A hydraulic ram lifts a fork truck's mast by pushing up on a chain pulley's yoke. This part takes the push and passes it to the yoke's two side plates. Datum: the ram's axis, and the level of the plates' lower edges.

The plates are 12 mm thick, 70 mm wide and 49.6 mm apart, evenly about the axis. Between them the pulley turns 20 mm above the datum. From below, the rod bears through a spherical washer 24 mm across, and an M12 screw, with a head 12 mm high, comes down between the plates into the rod. It is only snug, so the rod can tilt slightly. A full load takes 15.5 kN at every lift, and the relief valve limits the push to 18.9 kN. Make 300 a year for damp rooms.

The screw head already takes 12 of the 20 mm under the pulley, so the part cannot sit between the plates. It goes under their edges as a flat foot, and the push then reaches the plates by contact as well as through the welds.

It works as a short beam between the plates' middles, 61.6 mm apart. At 18.9 kN the moment is 9.45 × 30.8 = 291 N m. Beside the 13.5 mm hole, 56.5 mm of width at 20 mm thick carries that at 77 MPa. A 12 mm plate would see about 215 MPa, too much next to welds that are loaded at every lift.

The foot is 83.6 × 70 mm, which leaves a 5 mm ledge outside each plate for a fillet weld. S355 is laser-cut and coated with the mast. The hole's 1.5 mm of play lets the rod tilt.

The model, in CadQuery:

```python
"""Yoke foot, drawn up from its underside: the plates' lower edges stand on its top, at z = 20. The ram's axis is z, and x runs from plate to plate."""

import cadquery as cq

CLEAR = {3: 3.4, 4: 4.5, 5: 5.5, 6: 6.6, 8: 9, 10: 11, 12: 13.5}
YOKE_T = 12
YOKE_W = 70
YOKE_GAP = 49.6
FOOT_T = 20

YOKE_GRIP = YOKE_GAP + 2 * YOKE_T

result = (
    cq.Workplane("XY")
    .box(YOKE_GRIP + 10, YOKE_W, FOOT_T, centered=(True, True, False))
    .edges("|Z")
    .fillet(4)
    .faces(">Z")
    .workplane(origin=(0, 0, FOOT_T))
    .hole(CLEAR[12])
)
```
